Each end of a magnet rotor needs a closing ring that keeps chips of magnet in and gives metal to remove when the rotor is balanced. The rotor weighs 0.46 kg and turns at up to 4000 rpm.

From the rotor's axis: the shaft seat is 22.05 mm in diameter, the magnets lie between radius 18.6 and 21.6, and a sleeve round them is 44 mm outside. The stator's bore is 45 mm. On one end of the core five pegs, 2.02 mm in diameter and 0.25 mm high, stand at radius 14.5, at 36° and every 72°. At that end a 38 mm magnet ring covers the middle. At the other end a 26 mm shaft collar does.

The ring is bonded on and may take up to 1 mm of length. Both ends use the same piece: 20,000 a year.

The ring lies over the ends of all the magnets, so steel would short their flux. Brass doesn't, and it is heavy enough to balance with.

It is a flat ring, 0.8 mm thick, made in one stroke of a compound die. The outside is 44 mm, level with the sleeve, which covers the magnets fully and keeps the 0.5 mm air gap. The 22.1 mm bore slips over the shaft seat.

Five 2.4 mm holes clear the pegs, so the ring lies flat on the core; at the other end they do no harm.

A band 3 mm wide stays open outside the magnet ring. A 2.5 mm cut, 0.5 mm deep, clears the magnet ring by 0.25 mm. It removes about 0.02 g at radius 20.5, which corrects 0.4 g mm and leaves the magnets covered.

CAD program (FreeCAD, mm):

```python
"""Rotor end ring. Shuts in the magnets, and takes the cuts that balance the rotor; its holes clear the last sheet's pegs."""

import math
import FreeCAD as App
import Part
from FreeCAD import Vector

INTERLOCK_ROOM = 2.4
POLES = 10
BALANCE_CIRCLE = 29
ROTOR_D = 44
END_RING_T, END_RING_BORE = 0.8, 22.1


def polar(r, degrees):
    return r * math.cos(math.radians(degrees)), r * math.sin(math.radians(degrees))


def rotor_interlocks():
    return [polar(BALANCE_CIRCLE / 2, (2 * k + 1) * 360 / POLES) for k in range(POLES // 2)]


def ring(bore, outside, width):
    return Part.makeCylinder(outside / 2, width).cut(Part.makeCylinder(bore / 2, width))


end_ring = ring(END_RING_BORE, ROTOR_D, END_RING_T)
end_ring = end_ring.cut([Part.makeCylinder(INTERLOCK_ROOM / 2, END_RING_T, Vector(x, y, 0))
                         for x, y in rotor_interlocks()])

result = end_ring
Part.show(result)
```
